A fibre cord's pull must reach the shell of its plug without loading the glass. This piece links the cord's aramid yarn to the shell. Positions are along the cord from the front wall of the flange seat, positive towards the cord.

- Seat in the two shell halves: 0 to 1.7 mm, 6.8 to 6.9 mm square.
- Ahead of it: room for a 4 x 1 mm O-ring, 5.6 mm in diameter, from -1.3 to 0; then a 4.2 mm bore.
- Behind it: a 5.4 mm bore to 3.3, then a 6.6 mm bore.
- A crimp sleeve holds the yarn on this piece from 3.9 to 9.7, closing to a 5 mm bore.
- A loose bundle of bare fibres, 1 mm across, slides through the middle.
- Pull 90 N; the cord must not twist. The O-ring must make electrical contact.
- 100,000 pieces a year.

Zinc die casting gives the flange, neck and grooves in one shot, parted along the axis, with a slide for the bore. Nickel plating keeps good contact with the conductive O-ring.

The flange is 6.6 mm square and 1.5 mm thick. Its corners stop twist, and its rear face bears on about 20 mm² round the 5.4 mm bore, or 4.4 MPa at 90 N. A 4 mm spigot in front carries the O-ring, which the 5.6 mm seat squeezes by 20%.

Behind, a 5 mm barrel takes the yarn. Three grooves, 0.2 mm deep, let the crimp press yarn into them. The barrel's section there is still 13 mm², so the pull gives 7 MPa. Its rear edge is rounded to 0.8 mm, because the yarn turns over it.

The bore widens from 1.8 mm at the cord end to 2.4 mm in front. That taper frees the core pin and leaves the fibres loose.

The part in FreeCAD (millimetres):

```python
"""Anchor. The cord runs along y, and the front wall of the flange seat, the brief's zero, is at y = 62.3."""

from math import radians, tan
import FreeCAD as App
import Part
from FreeCAD import Vector

DRAFT = 1
FLANGE_W, FLANGE_Y, FLANGE_L, NECK_D, NECK_END = 6.6, 62.4, 1.5, 5.3, 65.8  # anchor
SPIGOT_Y = 60.2
RING_BORE = 4
BARB_D, BARB_END, ANCHOR_BORE, BARB_YS, BARB_DEPTH = 5, 72, 1.8, (67.3, 68.8, 70.3), 0.2

Y_AXIS = Vector(0, 1, 0)


def lean(depth):
    return abs(depth) * tan(radians(DRAFT))


def anchor_bore():
    return Part.makeCone(
        ANCHOR_BORE / 2 + 1.5 * lean(BARB_END - SPIGOT_Y),
        ANCHOR_BORE / 2,
        BARB_END - SPIGOT_Y,
        Vector(0, SPIGOT_Y, 0),
        Y_AXIS,
    )


def rod(diameter, start, end):
    return Part.makeCylinder(diameter / 2, end - start, Vector(0, start, 0), Y_AXIS)


def edges_at(shape, y):
    return [e for e in shape.Edges if abs(e.CenterOfMass.y - y) < 1e-5]


def drafted_outline(width):
    """Closed outline, widest at z = 0 and narrowing towards both ends."""
    h = FLANGE_W / 2
    a = width / 2
    b = a - lean(h)
    return [(b, -h), (a, 0), (b, h), (-b, h), (-a, 0), (-b, -h), (b, -h)]


flange_mid = FLANGE_Y + FLANGE_L / 2

anchor = rod(RING_BORE, SPIGOT_Y, flange_mid).multiFuse([
    rod(NECK_D, flange_mid, NECK_END),
    rod(BARB_D, NECK_END, BARB_END),
])
anchor = anchor.makeFillet(0.8, edges_at(anchor, BARB_END))  # the yarn turns over this edge
anchor = anchor.makeChamfer(0.2, edges_at(anchor, SPIGOT_Y))

# grooves that take the yarn and the crimp
grooves = [
    Part.makeTorus(BARB_D / 2 + BARB_DEPTH, 2 * BARB_DEPTH, Vector(0, y, 0), Y_AXIS)
    for y in BARB_YS
]

# the square flange keeps the cord from twisting
front = Part.Face(Part.makePolygon([
    Vector(x, flange_mid - FLANGE_L, z) for x, z in drafted_outline(FLANGE_W)
])).extrude(Vector(0, 2 * FLANGE_L, 0))
side = Part.Face(Part.makePolygon([
    Vector(-FLANGE_W, flange_mid + y, z) for y, z in drafted_outline(FLANGE_L)
])).extrude(Vector(2 * FLANGE_W, 0, 0))
flange = front.common(side)

for groove in grooves:
    anchor = anchor.cut(groove)

result = anchor.fuse(flange).cut(anchor_bore()).removeSplitter()
Part.show(result)
```
